Two screw drives in a wafer prober's stage each need one part that keeps motor, coupling and thrust bearings in line against 141 N along the screw: 300 a year, at 18–28 °C. Along the screw from the motor's face come a NEMA 23 motor with a 38.1 mm pilot and M4 screws 47.14 mm apart, a 19 mm coupling at 10–35 mm with set screws on top, locknuts at 38–46 mm, and two 22×7 mm bearings at 50–64 mm, clamped by a retainer with M3 screws 22 mm apart. It stands 16 mm below the axis on a face that ends 9 to 9.5 mm short of the motor, with M5 threads at 17 mm, 22 to each side, and 4 mm dowels at 17 and 40 mm, 11 off the axis on opposite sides; from 16 mm on a carriage passes 16 mm above the axis, and from 46 mm on guide blocks pass 32 mm apart.

Motor and bearings sit in one piece, milled from a block of 6061-T6 in three set-ups and anodised, so no joint between them can shift. The motor's plate is 57 mm square and 8 mm thick, and hangs 12.5 mm below the foot, past the end of the mounting face.

The bearing end is 30 mm wide and 15 mm high above the axis. That leaves 1 mm to the guide blocks on each side and to the carriage above.

The bearings' seat is 13.7 mm deep for 14 mm of bearings. They stand 0.3 mm proud, so the retainer clamps them against a 3 mm lip.

Between plate and bearings a 39 mm window is open at top and sides, for the coupling's screws and the locknuts. Its 8 mm floor is hollowed to 6 mm under the coupling. At 13 mm from the axis, 141 N bends it with 1.8 Nm, or about 10 N/mm² on a 30 x 6 mm section.

The part in build123d (millimetres):

```python
"""Drive housing. The motor's face is z = 0 and the housing lies toward -z, with the screw's axis on x = y = 0 and y up."""

from build123d import *

def grid(us, vs):
    return [(u, v) for u in us for v in vs]


CLEAR = {2.5: 2.9, 3: 3.4, 4: 4.5, 5: 5.5, 6: 6.6, 8: 9}
SNUG = 0.02
SMALL_BEARING = (8, 12.5, 22, 7)
BEARING_LIP = 18
AXIS_H = 16
MOTOR_HALF = 28.5
MOTOR_PLATE = 8
HOUSING_L, HOUSING_EARS, RETAINER_SCREWS = 64, grid((-22, 22), (-17,)), grid((-11, 11), (-11, 11))
MOTOR_SCREWS, STAGE_PILOT = grid((-23.57, 23.57), (-23.57, 23.57)), 38.15  # NEMA 23
HOUSING_DOWELS, EAR_TOP = [(11, -40), (-11, -17)], -8
BEARING_NIP = 0.3  # the thrust bearings stand proud, so that the retainer clamps them


def across(axis, at):
    return {"z": Plane.XY.offset(at), "x": Plane.YZ.offset(at), "y": Plane.XZ.offset(-at)}[axis]


def pull(sketch, start, end, axis="z", mode=Mode.ADD, frame=Location()):
    """Extrudes a sketch from start to end along an axis of the frame."""
    plane = Plane(frame * across(axis, start).location)
    extrude(plane.from_local_coords(sketch), end - start, dir=plane.z_dir * (-1 if axis == "y" else 1), mode=mode)


def prism(points, start, end, axis="z", mode=Mode.ADD, frame=Location(), r=0):
    with BuildSketch() as outline:
        Polygon(*points, align=None)
        if r:
            fillet(outline.vertices(), r)
    pull(outline.sketch, start, end, axis, mode, frame)


def corners(u0, u1, v0, v1):
    return [(u0, v0), (u1, v0), (u1, v1), (u0, v1)]


def slab(x0, x1, y0, y1, z0, z1, mode=Mode.ADD, frame=Location(), r=0):
    prism(corners(x0, x1, y0, y1), z0, z1, "z", mode, frame, r)


def pocket(*sizes, frame=Location(), r=0):
    slab(*sizes, Mode.SUBTRACT, frame, r)


def rods(points, d, start, end, axis="z", mode=Mode.ADD, frame=Location()):
    with BuildSketch() as circles:
        with Locations(*points):
            Circle(d / 2)
    pull(circles.sketch, start, end, axis, mode, frame)


def bores(points, d, start, end, axis="z", frame=Location()):
    rods(points, d, start, end, axis, Mode.SUBTRACT, frame)


ORIGIN = [(0, 0)]

plate, window = -MOTOR_PLATE, -47
with BuildPart() as housing:
    slab(-MOTOR_HALF, MOTOR_HALF, -MOTOR_HALF, MOTOR_HALF, plate, 0, r=4)
    slab(-15, 15, -AXIS_H, 15, BEARING_NIP - HOUSING_L, plate)
    slab(-MOTOR_HALF, MOTOR_HALF, -AXIS_H, EAR_TOP, -26, plate)
    pocket(-15, 15, EAR_TOP, 15, window, plate)
    bores(ORIGIN, 20, window, 0)
    bores(ORIGIN, STAGE_PILOT, -2, 0)
    bores(ORIGIN, BEARING_LIP, -HOUSING_L, 0)
    bores(ORIGIN, SMALL_BEARING[2], -HOUSING_L, 2 * SMALL_BEARING[3] - HOUSING_L)
    bores(MOTOR_SCREWS, 4, plate, 0)
    bores(RETAINER_SCREWS, 3, -HOUSING_L, 9 - HOUSING_L)
    bores(HOUSING_EARS, CLEAR[5], -AXIS_H, EAR_TOP, "y")
    bores(HOUSING_DOWELS, 4 + SNUG, -AXIS_H, EAR_TOP, "y")

result = housing.part
```
